First gear of a robot vacuum cleaner's wheel drive, on the motor's shaft.

- Shaft: 2 mm steel, knurled, ending 5.5 mm above the gearbox floor.
- Mating gear: PA6, 30 teeth, module 0.5, 20° pressure angle, profile shift −0.3, axis 10.5 mm away. Its teeth run from 0.7 to 5.2 mm above the floor.
- Ratio 2.5:1, total backlash about 0.1 mm.
- 5,000 rpm in normal running. When the wheel stalls at 0.4 N m, 62.5:1 further on, about 6.4 N mm acts here.
- Quiet, and greased once for life.
- 600,000 a year, two in each robot.

A ratio of 2.5 to a 30-tooth gear means 12 teeth. At 20° so few teeth are undercut unless the profile is shifted by about (17 − 12)/17 = 0.29, so I use +0.3. With the mating gear's −0.3 the axis distance stays at 10.5 mm.

The load is small: 6.4 N mm on a 3 mm pitch radius is 2.1 N. Acetal carries that easily, runs well against PA6 and can be moulded with finished teeth, so nothing is cut.

The gear is 4.5 mm long, the full width of its mate. Each gear gives half the backlash, 0.05 mm of tooth thickness. The bore is 1.95 mm, a press fit on the knurled shaft, and 1.5 mm of material remains between bore and tooth root. There is no hub or flange, so the pinion can be pressed on either way round.

The model, in FreeCAD:

```python
"""Motor pinion. z = 0 is the motor's side of the 2 mm thick gearbox floor, so heights above the floor count from z = 2."""

import math
import FreeCAD as App
import Part
from FreeCAD import Vector

SIDES = (1, -1)  # left, right
PINION_TEETH, GEAR_SHIFT, BACKLASH = 12, 0.3, 0.1
STAGES = [(0.5, 30), (0.6, 30), (0.6, 36), (0.6, 40)]  # module and teeth of each wheel, 62.5:1 in all; spur first stage
GEAR_Z = (2.7, 13.4)
GEAR_SPLIT = 7.2


def polar(radius, angle):
    return Vector(radius * math.cos(math.radians(angle)), radius * math.sin(math.radians(angle)), 0)


def gear_face(module, teeth, shift, turn=0):
    """An involute spur gear of 20 degrees, with a tooth on the x axis."""
    pressure = math.radians(20)
    pitch = module * teeth / 2
    base, root, tip = pitch * math.cos(pressure), pitch - module * (1.25 - shift), pitch + module * (0.95 + shift)
    involute = lambda a: math.tan(a) - a
    half = lambda r: math.degrees((math.pi / 2 + 2 * shift * math.tan(pressure) - BACKLASH / 2 / module) / teeth + involute(pressure) - involute(math.acos(min(base / r, 1))))
    start, edges = max(base, root), []
    for k in range(teeth):
        middle = turn + 360 * k / teeth
        for s in SIDES:
            edges.append(Part.Arc(*[polar(r, middle + s * half(r)) for r in (start, (start + tip) / 2, tip)]).toShape())
            if start > root:
                edges.append(Part.LineSegment(polar(root, middle + s * half(root)), polar(start, middle + s * half(start))).toShape())
        edges.append(Part.LineSegment(polar(tip, middle - half(tip)), polar(tip, middle + half(tip))).toShape())
        edges.append(Part.LineSegment(polar(root, middle + half(root)), polar(root, middle + 360 / teeth - half(root))).toShape())
    return Part.Face(Part.Wire(Part.sortEdges(edges)[0]))


def pinion(stage, z0, z1):
    face = gear_face(STAGES[stage][0], PINION_TEETH, GEAR_SHIFT)
    return face.translated(Vector(0, 0, z0)).extrude(Vector(0, 0, z1 - z0))


gear = pinion(0, GEAR_Z[0], GEAR_SPLIT)
gear = gear.cut(Part.makeCylinder(0.975, 20))

result = gear
Part.show(result)
```
